- Closes one side of a cassette slot in a cell counter and carries the lamps; 800 a year.
- Datum: counting-chamber centre; x forward, y up, z to the camera.
- Seats on a fixture at z −1.8, x −16 to 58, from y −38 to a deck at y = 19 − 0.158x. M3 screws: (−11.5, 13.5), (−11.5, −33.5), (53.5, 4), (53.5, −33.5).
- Cassette slides in from above, x −6 to 48.5.
- Lamp block, x −30 to 30 and y −30 to 10.5, on the z −11 face, held from the slot side by M3 screws at (±9, −24). Three 8.5 mm beams reach the centre at 30° from front, back and below, through an 18 x 1 mm glass.
- Spring 9 mm wide at x 28: foot on z −4, two M2 screws 4.4 apart at y −29.3, free end at y −9.
- Sensors at (19, −12) and (19, −2) look this way and must see black.
- Leaks must drain downward, into a 7 mm port in the fixture's seat at (32, −30.5). The head is tilted, so that x falls at 30°.

Flat seats for spring, glass and lamps on both sides of one plate suggest milling from 6061, in two set-ups. Black anodising kills stray light.

The plate is 9.2 mm thick. From outside, a bay of 24 x 21 mm is sunk to leave a 2.2 mm web at the chamber. At 30° an 8.5 mm beam spreads to 7.2 mm off centre there, so a 15 mm window passes it. The glass lies in a recess 18.2 across and 1.1 deep on the slot side, 0.1 mm below the face.

The spring gets a bay 11 mm wide and 2.2 deep. Opposite the sensors a pocket goes 7.7 mm deep, so their light is lost in it. It opens into the spring's bay, which leads liquid down to the fixture's port and away.

The slot's lip has a 1 mm chamfer to lead the cassette in. Screw heads sink 3.2 mm, so the fixture seats flat over the lamp screws.

CAD program (OpenSCAD, mm):

```openscad
// Fixture cover.

$fn = 96;
eps = 0.01;

WELL_Z = 76;
WELL_SLOPE = 9;
POST_Z = 16;
SHEET_T = 3;
CHASSIS_TOP = POST_Z + SHEET_T;
AXIS_Z = 57;
CASSETTE_BACK = -6;
CASSETTE_FRONT = 48.5;
NOSE_FRONT = -16;
FIXTURE_FRONT = 58;
FIXTURE_HALF = 11;
FIXTURE_LOW = CHASSIS_TOP - AXIS_Z;
SEAT_Z = -1.8;
LEAD_IN = 1;
COVER_LIP = [CASSETTE_BACK, CASSETTE_FRONT];
COVER_SCREWS = [[-11.5, 13.5], [-11.5, -33.5], [53.5, 4], [53.5, -33.5]];
COVER_SINK = 3.2;
// presence and flow sensors look past the spring, into this pocket
TRAP = [9.5, 19];
TRAP_AT = [19.25, -7];
TRAP_Z = -9.5;
LEAF_X = 28;
LEAF_W = 9;
LEAF_T = 0.4;
LEAF_PATH = [[-32, -3.8], [-26, -3.8], [-15.7, -2.5], [-13, -1.2], [-9.3, -3]];  // y, z: root, knee, flank, nose, tail
LEAF_SCREWS = [for (s = [-1, 1]) [LEAF_X + s * 2.2, -29.3]];
LEAF_HOLE_L = 5.5;
LEAF_BAY = [LEAF_W + 2, 26];
LEAF_BAY_Y = -20;
LEAF_Z = LEAF_PATH[0][1] - LEAF_T / 2;
GLASS_D = 18;
GLASS_T = 1;
WINDOW_D = 15;
LAMP_BAY = [24, 21];
LAMP_BAY_Y = -1.5;
LAMP_BAY_Z = -4;
LAMP_SCREWS = [for (s = [-1, 1]) [s * 9, -24]];
GLUE_PLAY = 0.1;

function polar(r, degrees) = [r * cos(degrees), r * sin(degrees)];

// The sloping top edge, flush with the fixture's.
function deck(x) = [x, WELL_Z - AXIS_Z - x * tan(WELL_SLOPE)];

// Half a millimetre outside the deck, where the point of the chamfer runs.
function lead_in_line(ends) = [for (x = ends) deck(x) + polar(0.5, 90 - WELL_SLOPE)];

module rounded(centre, size, radius) {
    translate(centre)
        offset(r = radius)
            square([size[0] - 2 * radius, size[1] - 2 * radius], center = true);
}

// The chamfer along one lip of the slot, whose face at z is backed by metal below.
module lead_in(z, ends) {
    depth = LEAD_IN + 0.3;
    hull()
        for (p = lead_in_line(ends))
            translate([p[0], p[1], z - depth])
                cylinder(h = depth + eps, r1 = 0.2, r2 = LEAD_IN + 0.5 + eps);
}

module cover_outline() {
    polygon([
        [NOSE_FRONT, FIXTURE_LOW],
        [FIXTURE_FRONT, FIXTURE_LOW],
        deck(FIXTURE_FRONT),
        deck(NOSE_FRONT)
    ]);
}

module leaf_bay() {
    rounded([LEAF_X, LEAF_BAY_Y], LEAF_BAY, 2.2);
}

module light_trap() {
    rounded(TRAP_AT, TRAP, 2.2);
}

// The lamp block covers all of it.
module lamp_bay() {
    rounded([0, LAMP_BAY_Y], LAMP_BAY, 8);
}

// Drilled down from z = 0.
module hole(r, depth) {
    translate([0, 0, -depth])
        cylinder(h = depth + eps, r = r);
}

module counterbore_hole(r, bore_r, bore_depth, depth) {
    hole(r, depth);
    hole(bore_r, bore_depth);
}

module cover() {
    difference() {
        translate([0, 0, -FIXTURE_HALF])
            linear_extrude(height = FIXTURE_HALF + SEAT_Z)
                cover_outline();

        lead_in(SEAT_Z, COVER_LIP);

        translate([0, 0, LEAF_Z])
            linear_extrude(height = FIXTURE_HALF)
                leaf_bay();
        translate([0, 0, TRAP_Z])
            linear_extrude(height = FIXTURE_HALF)
                light_trap();
        translate([0, 0, LAMP_BAY_Z - FIXTURE_HALF])
            linear_extrude(height = FIXTURE_HALF)
                lamp_bay();

        translate([0, 0, SEAT_Z])
            counterbore_hole(WINDOW_D / 2, GLASS_D / 2 + GLUE_PLAY, GLASS_T + GLUE_PLAY, FIXTURE_HALF);

        for (p = LEAF_SCREWS)
            translate([p[0], p[1], LEAF_Z])
                hole(1, LEAF_HOLE_L);

        for (p = COVER_SCREWS)
            translate([p[0], p[1], -FIXTURE_HALF])
                rotate([180, 0, 0])
                    counterbore_hole(1.7, 3, COVER_SINK, FIXTURE_HALF);
        for (p = LAMP_SCREWS)
            translate([p[0], p[1], SEAT_Z])
                counterbore_hole(1.7, 3, COVER_SINK, FIXTURE_HALF);
    }
}

cover();
```
